A micro servo has to press the feed button on a 3D-printing pen, and this is the finger that does it. Datum: the shaft's axis, on the horn's top face. The horn has a 7 mm hub and one arm, 1.5 mm thick, tapering to a 4 mm round tip centred 12 mm out. An M2 x 8 screw with a 0.5 mm washer goes into the shaft, whose end is 1.2 mm below the datum.

With the arm upright, the button's centre is 20 mm up, and its face is 6.5 mm to the side. The button is 8 mm tall and 4.6 mm wide, centred on the datum plane. It needs 3 N and moves 0.4 mm. A second button, 31 mm up with its face in the same plane, must never be touched. The servo is rated at 0.07 N m and swings 90 degrees away. One a year.

Pressing at 20 mm takes 3 N x 20 mm = 0.06 N m, just within the servo's rating, so the contact can be no further out than 0.07 N m / 3 N = 23 mm.

The lever lies over the horn. A pocket 2 mm deep, 0.1 mm larger all round, takes hub and arm, so the horn's shape carries the torque and the M2 screw only holds the lever on. The lever is 4.5 mm thick, which leaves 2.5 mm above the pocket and covers nearly all of the button's width.

A round nose, 20 mm up, stands 1 mm proud of the edge. It starts 0.5 mm from the button and presses it 0.37 mm at 2.5 degrees of swing, while the rest of the edge stays at least 0.7 mm off the second button. Four 2 mm holes run along the lever.

Nylon powder printing forms the blind pocket directly.

The part in CadQuery (millimetres):

```python
"""Feed lever. Lies over the feed servo's horn; its nose presses the pen's button.

The origin is on the shaft's axis at the pocket's mouth, 2 mm below the horn's top face;
x points along the horn's arm, y toward the button, z away from the servo.
"""

import cadquery as cq

MICRO_ARM = 12
MICRO_HUB = 7
MICRO_TIP = 4
MICRO_POCKET = 2
CLEAR_22 = 2.4
GLUE = 0.1
LEVER_AT = (15.5, -37, 88)
LEVER_L = 30
LEVER_W = 10
LEVER_T = 4.5
LEVER_NOSE = 20
LEVER_HOLES = (13, 17, 21, 25)
PEN_AT = (39, -26, -13)
BUTTON_X = -17


def horn(hub, tip, reach, depth, grow=0.0):
    """A servo horn: a hub, and an arm that tapers to a round tip."""
    root = hub / 2 + grow - 0.3
    end = tip / 2 + grow
    arm = (
        cq.Workplane("XY")
        .moveTo(0, -root)
        .lineTo(reach, -end)
        .threePointArc((reach + end, 0), (reach, end))
        .lineTo(0, root)
        .close()
        .extrude(depth)
    )
    return cq.Workplane("XY").circle(hub / 2 + grow).extrude(depth).union(arm)


reach = PEN_AT[0] + BUTTON_X - LEVER_AT[0] - 0.5
lever = (
    cq.Workplane("XY")
    .center(LEVER_L / 2 - LEVER_W / 4, 0)
    .slot2D(LEVER_L + LEVER_W / 2, LEVER_W)
    .extrude(LEVER_T)
    .union(cq.Workplane("XY").circle(LEVER_W / 2 + 0.6).extrude(LEVER_T))
    .union(cq.Workplane("XY").center(LEVER_NOSE, reach - 3).circle(3).extrude(LEVER_T))
    .cut(horn(MICRO_HUB, MICRO_TIP, MICRO_ARM, MICRO_POCKET, GLUE))
)
lever = (
    lever.faces(">Z")
    .workplane(origin=(0, 0, 0))
    .pushPoints([(x, 0) for x in LEVER_HOLES])
    .hole(2)
)
lever = lever.faces(">Z").workplane(origin=(0, 0, 0)).hole(CLEAR_22)

result = lever
```
